The float shuts a toilet fill valve as the tank fills and reopens it by its weight. It slides on a lever's leg to set the level by thumb, and must stay where it is set.

Datum: along the leg (z) and outward from the stem (x), in mm. The leg is 15 wide, from x 51.3 to 60.3. Its front has notches 6.4 wide, 2.8 high and 1.7 deep, centred at z 18.6 to 40.2, 5.4 apart. Stops are at −5.4 below and 41 above. The leg leans 9° with the valve open and 15.5° with it shut, its foot away from the stem.

A hood 17 wide, 10.4 to 27.4 to one side, pours a small jet into the float as ballast. Its mouth is at x 45 to 56, z 31 to 39, and the float must rise past it.

Submerged, we need at least 1 N of net lift. The space is 130 wide, centred on the stem, and ends 95 in front of its axis. The float must clear the stem, which reaches 9.6 from its axis beside the float's lower edge at the lowest setting and tapers to 8.4 beside its rim at the highest, and a tube 11 across that hangs 23 from that axis, on the side away from the hood. Water is at 5 to 45 °C; 300,000 a year.

It needs lift when the tank is full and weight when it empties, so it has an air bell below and an open water tray above, with one sloping floor between. The bell has room for about 170 cm³, but it leans only 9° when the rising water closes its mouth, which slopes 18.5°, so it traps about 150 cm³, or 1.5 N before weights. An open bell needs no welded lid and cannot fill through a leaking seam, provided its roof is airtight.

PP is light and springy. One injection mould, cored from above and below, forms it all, with walls of 1.0 to 1.9 mm, thinnest at their open edges.

The leg runs in a channel with 0.2 mm of play. A spring arm carries a square tooth into the notches and holds both ways. Its 21 mm free length bends 1.7 mm to release, and a rib meets the front band soon after, before the arm is overbent.

A three-sided pocket, 18.6 mm wide inside, catches the jet and lets the 17 mm hood enter as the float is raised. Slots in the rim spill surplus water.

CAD program (FreeCAD, mm):

```python
"""Float."""

import math

import FreeCAD as App
import Part
from FreeCAD import Vector

DRAFT = 1
FINE_DRAFT = 0.6
PLAY = 0.2
TILT = 9
LEG_BACK = 51.3
LEG_FRONT = 60.3
LEG_HALF = 7.5
RACK_W = 6.4
RACK_H = 2.8
RACK_DEPTH = 1.7
TOOTH_Z = 24
FLOAT_WALL, FLOAT_BACK, FLOAT_NEAR, FLOAT_FAR, BAND_FRONT, BELL_FRONT = 1.9, 2, -57.5, 37.5, 68.5, 63
NEAR_SIDE = [(FLOAT_BACK, FLOAT_NEAR + 5), (30, FLOAT_NEAR), (59.5, FLOAT_NEAR + 6)]
BAND_STEP, BAND_CORNER = 0.5, [(66, -45), (BAND_FRONT, -35)]
BELL_FACE = [(BELL_FRONT - 1, -32), (BELL_FRONT, -12.5)]
RECESS_X, RECESS_R, BRIDGE_Y = 16.2, 11.5, 10.5
FAR_SIDE = [(58, FLOAT_FAR - 3), (37, FLOAT_FAR), (RECESS_X, FLOAT_FAR - 3)]
RIM, FLOOR, MOUTH = (35, 11.3), (19, 16), (-22, 18.5)  # height at the back, and fall in degrees
FLOOR_T, BRIDGE_Z, BRIDGE_T, LIP_TOP, SLOT_HALF, CATCH_GAP = 1.4, 11, 1.8, 18, 4.7, 2
CATCH_HALF = 3.5
CATCH_T = 3
CATCH_ROOT = 3
CATCH_TIP = (66.3, 31)
POCKET_X, POCKET_Y, POCKET_TOP, POCKET_WALL = (32.5, 47), (-30, -8.2), 39, 1.6
SPILLS, SPILL_W, SPILL_H = (-43.5, -35, -20, -15), 1.8, 6


def across(*outline, half=70):
    """An (x, z) outline extruded along Y."""
    points = [Vector(x, -half, z) for x, z in outline]
    return Part.Face(Part.makePolygon(points + points[:1])).extrude(Vector(0, 2 * half, 0))


def drafted(x0, x1, y0, y1, z0, z1, angle=DRAFT):
    """A rectangle extruded from z0 to z1; it narrows on the way, or widens if the angle is negative."""
    bottom, top = 0, abs(z1 - z0) * math.tan(math.radians(angle))
    if z1 < z0:
        z0, z1 = z1, z0
        bottom, top = top, bottom
    # A wedge tapers along Y, so it is stood up afterwards
    wedge = Part.makeWedge(
        x0 + bottom, z0, -y1 + bottom, -y1 + top, x0 + top,
        x1 - bottom, z1, -y0 - bottom, -y0 - top, x1 - top,
    )
    return wedge.rotated(Vector(0, 0, 0), Vector(1, 0, 0), 90)


def depth(side, x, y):
    """How far a point lies inside a side (a line, or an arc through three points), and the inward normal there."""
    if len(side) == 2:
        (x0, y0), (x1, y1) = side
        length = math.hypot(x1 - x0, y1 - y0)
        nx, ny = (y0 - y1) / length, (x1 - x0) / length
        return (x - x0) * nx + (y - y0) * ny, nx, ny
    (ax, ay), (bx, by), (cx, cy) = side
    a, b, c = ax**2 + ay**2, bx**2 + by**2, cx**2 + cy**2
    det = 2 * (ax * (by - cy) + bx * (cy - ay) + cx * (ay - by))
    ox = (a * (by - cy) + b * (cy - ay) + c * (ay - by)) / det
    oy = (a * (cx - bx) + b * (ax - cx) + c * (bx - ax)) / det
    reach = math.hypot(ox - x, oy - y)
    return math.hypot(ax - ox, ay - oy) - reach, (ox - x) / reach, (oy - y) / reach


def corner(a, b, inset):
    """The point at the corner of two sides that lies equally far inside both."""
    x, y = a[-1]
    for _ in range(20):
        da, ax, ay = depth(a, x, y)
        db, bx, by = depth(b, x, y)
        det = ax * by - ay * bx
        da, db = inset - da, inset - db
        x, y = x + (da * by - db * ay) / det, y + (db * ax - da * bx) / det
    return x, y


def float_plan(band, step=0):
    """The bell's outline, or the tray's, which has a band round the catch; outside, the band starts with a step.

    It is a list of sides, each with the radius of the corner at its end.
    """
    start = (NEAR_SIDE[2][0] + step / 2, NEAR_SIDE[2][1] - step)
    sides = [NEAR_SIDE]
    if step:
        sides.append([NEAR_SIDE[2], start])
    sides.append([start, *(BAND_CORNER if band else BELL_FACE)])
    front = [sides[-1][-1], *[(BAND_FRONT, BRIDGE_Y)] * band, (BELL_FRONT, BRIDGE_Y), FAR_SIDE[0]]
    sides += zip(front, front[1:])
    sides.append(FAR_SIDE)
    back = [FAR_SIDE[2], (RECESS_X, -RECESS_R), (FLOAT_BACK, -RECESS_R), NEAR_SIDE[0]]
    sides += zip(back, back[1:])
    # The recess is a hollow corner, so its radius is negative
    radii = {NEAR_SIDE[0]: 3.5, FAR_SIDE[0]: 3.5, FAR_SIDE[2]: 3.5, (RECESS_X, -RECESS_R): -RECESS_R}
    if not band:
        radii[NEAR_SIDE[2]] = 6
    return [(side, radii.get(side[-1], 0)) for side in sides]


def float_wire(outline, inset, z):
    """An outline drawn at height z, moved inwards by the inset."""
    corners = []
    for (a, radius), (b, _) in zip(outline, outline[1:] + outline[:1]):
        if radius:
            x, y = corner(a, b, radius)
            _, ax, ay = depth(a, x, y)
            _, bx, by = depth(b, x, y)
            r = radius - inset
            k = r / math.hypot(ax + bx, ay + by)
            points = [(x - r * ax, y - r * ay), (x - k * (ax + bx), y - k * (ay + by)), (x - r * bx, y - r * by)]
        else:
            points = [corner(a, b, inset)]
        corners.append([Vector(px, py, z) for px, py in points])
    edges = []
    for i, (side, _) in enumerate(outline):
        start, end = corners[i - 1][-1], corners[i][0]
        if len(side) == 3:
            x, y = (start.x + end.x) / 2, (start.y + end.y) / 2
            d, nx, ny = depth(side, x, y)
            middle = Vector(x + (inset - d) * nx, y + (inset - d) * ny, z)
            edges.append(Part.Arc(start, middle, end).toShape())
        else:
            edges.append(Part.LineSegment(start, end).toShape())
        if len(corners[i]) == 3:
            edges.append(Part.Arc(*corners[i]).toShape())
    return Part.Wire(edges)


def float_body(outline, wall, z0, z1, angle):
    """The drafted body inside an outline, less a wall."""
    inset = wall + abs(z1 - z0) * math.tan(math.radians(angle))
    wires = [float_wire(outline, wall, z0), float_wire(outline, inset, z1)]
    return Part.makeLoft(wires, True, True)


def above(height, fall):
    """The space above a slope."""
    space = Part.makeBox(400, 400, 150, Vector(-200, -200, 0))
    return space.rotated(Vector(0, 0, 0), Vector(0, 1, 0), fall).translated(Vector(0, 0, height))


def float_room(outline, wall, z0, z1, angle):
    """The room inside an outline, less the walls round the leg's channel."""
    half = LEG_HALF + PLAY + wall + 0.3
    shaft = drafted(LEG_BACK - PLAY - wall - 0.3, 80, -half, half, z0, z1, -angle)
    return float_body(outline, wall, z0, z1, angle).cut(shaft)


def channel():
    return drafted(LEG_BACK - PLAY, LEG_FRONT + PLAY, -LEG_HALF - PLAY, LEG_HALF + PLAY, TOOTH_Z + 3, -50, -FINE_DRAFT)


def bridge_window():
    return drafted(BELL_FRONT, 75, -LEG_HALF - PLAY, BRIDGE_Y + 0.5, 0, BRIDGE_Z, FINE_DRAFT)


def catch_width():
    return drafted(LEG_BACK, 75, -CATCH_HALF, CATCH_HALF, 0, 40, FINE_DRAFT)


high, low, half, face = 40, -50, LEG_HALF + PLAY, LEG_FRONT + PLAY
tray, bell = float_plan(True), float_plan(False)
cup = (
    float_body(float_plan(True, BAND_STEP), 0, 0, high, FINE_DRAFT)
    .fuse(float_body(bell, 0, 0, low, FINE_DRAFT))
    .cut(above(*RIM))
    .common(above(*MOUTH))
)

# Ballast tray above a sloping floor, air bell below it
cup = cup.cut(float_room(tray, FLOAT_WALL, FLOOR_T, high, -FINE_DRAFT).common(above(*FLOOR)))
cup = cup.cut(float_room(bell, FLOAT_WALL - 0.5, low, high, FINE_DRAFT).cut(above(FLOOR[0] - FLOOR_T, FLOOR[1])))
for y in SPILLS:
    cup = cup.cut(drafted(-2, FLOAT_BACK + 3, y - SPILL_W / 2, y + SPILL_W / 2, RIM[0] - SPILL_H, high, -DRAFT))

# Pocket that takes the jet
(x0, x1), (y0, y1) = POCKET_X, POCKET_Y
pocket = drafted(x0, x1, y0, y1, 4, high, FINE_DRAFT).cut(
    drafted(x0 + POCKET_WALL, x1, y0 + POCKET_WALL, y1 - POCKET_WALL, 4, high, -FINE_DRAFT)
)
cup = cup.fuse(pocket.common(above(FLOOR[0] - FLOOR_T / 2, FLOOR[1])).cut(above(POCKET_TOP, TILT)))

# Front slot of the channel, and the well behind the bridge
cup = (
    cup.cut(drafted(face - 1, 75, -SLOT_HALF, SLOT_HALF, 0, low, -FINE_DRAFT))
    .cut(drafted(face - 1, BELL_FRONT + 1, -SLOT_HALF, SLOT_HALF, 0, high, -FINE_DRAFT))
    .cut(bridge_window())
    .cut(drafted(BELL_FRONT - 0.3, BAND_FRONT - BRIDGE_T, -half, half, BRIDGE_Z, high, -FINE_DRAFT))
    .cut(drafted(face - 0.3, BELL_FRONT + 1, -half, half, LIP_TOP, high, -FINE_DRAFT))
)

# Catch: a ribbed spring arm on a cross bar, with a thumb tab; its tooth reaches into the channel
(tip_x, tip_z), tooth, notch = CATCH_TIP, RACK_H / 2 - PLAY, LEG_FRONT - RACK_DEPTH
cup = cup.fuse(across((face, 0), (face + CATCH_T - 0.3, 0), (face + CATCH_T - 0.27, CATCH_ROOT), (face, CATCH_ROOT),
                      half=SLOT_HALF + 1))
cup = cup.fuse(across((face, 0), (face + CATCH_T - 0.3, 0), (face + CATCH_T, TOOTH_Z + 1),
                      (tip_x, tip_z - 1), (tip_x - 1, tip_z), (face, TOOTH_Z + 2)).common(catch_width()))
# Its rib meets the bridge before the arm is overbent
heel = BAND_FRONT - BRIDGE_T - CATCH_GAP
cup = cup.fuse(across((face + 1, BRIDGE_Z + 2), (heel, BRIDGE_Z + 8), (heel + 0.1, tip_z - 1.5), (face + 1, TOOTH_Z + 1),
                      half=0.6))
cup = cup.cut(channel())
cup = cup.fuse(across((face + 1, TOOTH_Z - tooth), (face + 1, TOOTH_Z + tooth),
                      (notch, TOOTH_Z + tooth - 0.3), (notch, TOOTH_Z - tooth + 0.1), half=RACK_W / 2 - 0.4))

result = cup.removeSplitter()
Part.show(result)
```
